A rising plunger has to turn a breaker's latch shaft; this part links the two. Work from the shaft's axis, in millimetres.

The shaft is 11.94 in diameter. From a shoulder outward it has a flat 4.5 from the axis, which faces rearward and 22° downward when latched. The plunger moves straight up, 24.1 behind the axis. Its end, 11.8 across, rests 5.6 above the axis level and covers about 10 of the shaft's length from the shoulder. It must run 1.5 freely before it touches, and then push for another 7 with at most 52 N. The latch needs 11° of turn.

A steel yoke below has its top face 8.0 under the axis and its front edge 9.1 behind it. Use the yoke to stop the shaft at rest and again after 23°. We build 2,000 a year.

All the contacts lie in one plane, so a flat plate does the job: S355, 4 mm thick, laser-cut and plated. A D-shaped hole, 12.2 mm across with its flat 4.6 mm from the centre, drives the shaft without a pin or screw.

The toe's contact land stands 7.1 mm above the axis level, which gives the plunger its 1.5 mm run-up. The remaining 7 mm at a 24.1 mm arm turns the shaft about 17°, against the 11° needed. The land is short, and the leg is relieved on the shaft's side of it. With a straight underside, the inner edge of the plunger would take over as the lever turns, and shorten the arm.

Two more edges make the stops. A flat heel rests on the yoke's top face when latched, and a tail meets the yoke's front edge after 23°. No separate stop pins are needed.

CAD program (build123d, mm):

```python
"""Trip lever. Its heel rests on the face of the yoke, and its tail stops on the yoke's edge.

The part's origin is on the shaft's axis: x runs up, y forward and z along the shaft, outward from the shoulder.
The points among the constants are (height, depth) in the breaker.
"""

from math import radians, tan
from build123d import *

DRAFT = 0.6
AXIS = Vector(214, 69)
OPEN = 17
SQUARE = 25
CARRIER_WALL = 6
CARRIER_TOP = 19.5


def turned(point, angle):
    return Vector(point).rotate(Axis.Z, angle)


def heading(way):
    return Vector(1, 0).get_signed_angle(way, Vector(0, 0, 1))


PIVOT = Vector(255, 88)
THIN = 4
PLAY = 0.2
SHAFT = 12
FIT = 0.06
KNEE_BORE = 11
EYE_WALL = 3.5
HUB = 10.5
KNEE_ON = PIVOT + (11, 3)
CRADLE_AT = KNEE_ON + turned((KNEE_BORE / 2 + EYE_WALL + HUB, 0), -12)
CLAW_AT = Vector(175, 98)
CLAW_TAIL = 40
CLAW_WAY = heading(CRADLE_AT - CLAW_AT)
TRIP_AT = CLAW_AT + turned(((FIT - SHAFT) / 2, CLAW_TAIL - 0.3), CLAW_WAY)
TRIP_TURN = 16
TRIP_SWING = 23
TRIP_FLAT = 4.5
TRIP_WAY = CLAW_WAY - 90 - TRIP_TURN
BLADE_T = 0.8
BLADE_L = 33
BLADE_BEND = 4
BLADE_AT, BLADE_WAY = AXIS + turned((SQUARE / 2 * (tan(radians(DRAFT)) - 1) - CARRIER_WALL, 0), OPEN), OPEN + 90 - DRAFT
PLUNGER_Z = round((BLADE_AT + turned(turned((BLADE_L, BLADE_T), BLADE_BEND) + (CARRIER_TOP, 0), BLADE_WAY)).X - 0.05, 1)
ACTUATOR_D = 114
RUN_UP = 1.5
YOKE_Z = 111
YOKE_GAP = 50
YOKE_T = 4
YOKE_W = 30
CUT = Mode.SUBTRACT


def outline(corners):
    """A face through corners (x, y) or (x, y, radius)."""
    with BuildSketch() as sketch:
        Polygon(*[c[:2] for c in corners], align=None)
        for x, y, r in (c for c in corners if len(c) == 3):
            fillet(sketch.vertices().sort_by_distance((x, y, 0))[0], r)
    return sketch.sketch


def plate(corners, t, holes=()):
    with BuildPart() as part:
        with BuildSketch():
            add(outline(corners))
            for at, d in holes:
                with Locations(at):
                    Circle(d / 2, mode=CUT)
        extrude(amount=t, dir=(0, 0, 1))
    return part.part


def xy(point, *radius):
    return point.X, point.Y, *radius


toe, edge = Vector(PLUNGER_Z + RUN_UP, ACTUATOR_D) - TRIP_AT, Vector(YOKE_Z + YOKE_GAP + YOKE_T, ACTUATOR_D + YOKE_W / 2) - TRIP_AT
tail = [xy(turned(edge + step, -TRIP_SWING), r) for step, r in (((-3.5, 12), 6), ((-3.5, 0), 1))]
leg = [xy(toe + step, r) for step, r in (((-1, 11), 4), ((5, 5), 3), ((0, 0.5), 2), ((0, -4), 2), ((12, -3), 5))]
corners = [(10, 9.5, 8), (-4, 9.5, 6), *tail, (edge.X, edge.Y + 2.65, 1), (edge.X, edge.Y - 5, 1.5), *leg]
with BuildPart() as part:
    add(plate(corners, THIN))
    with BuildSketch(Rot(0, 0, TRIP_WAY)):
        Circle((SHAFT + PLAY) / 2)
        with Locations((TRIP_FLAT + 0.1, 0)):
            Rectangle(SHAFT, SHAFT, align=(Align.MIN, Align.CENTER), mode=CUT)
    extrude(amount=THIN, mode=CUT)

result = part.part
```
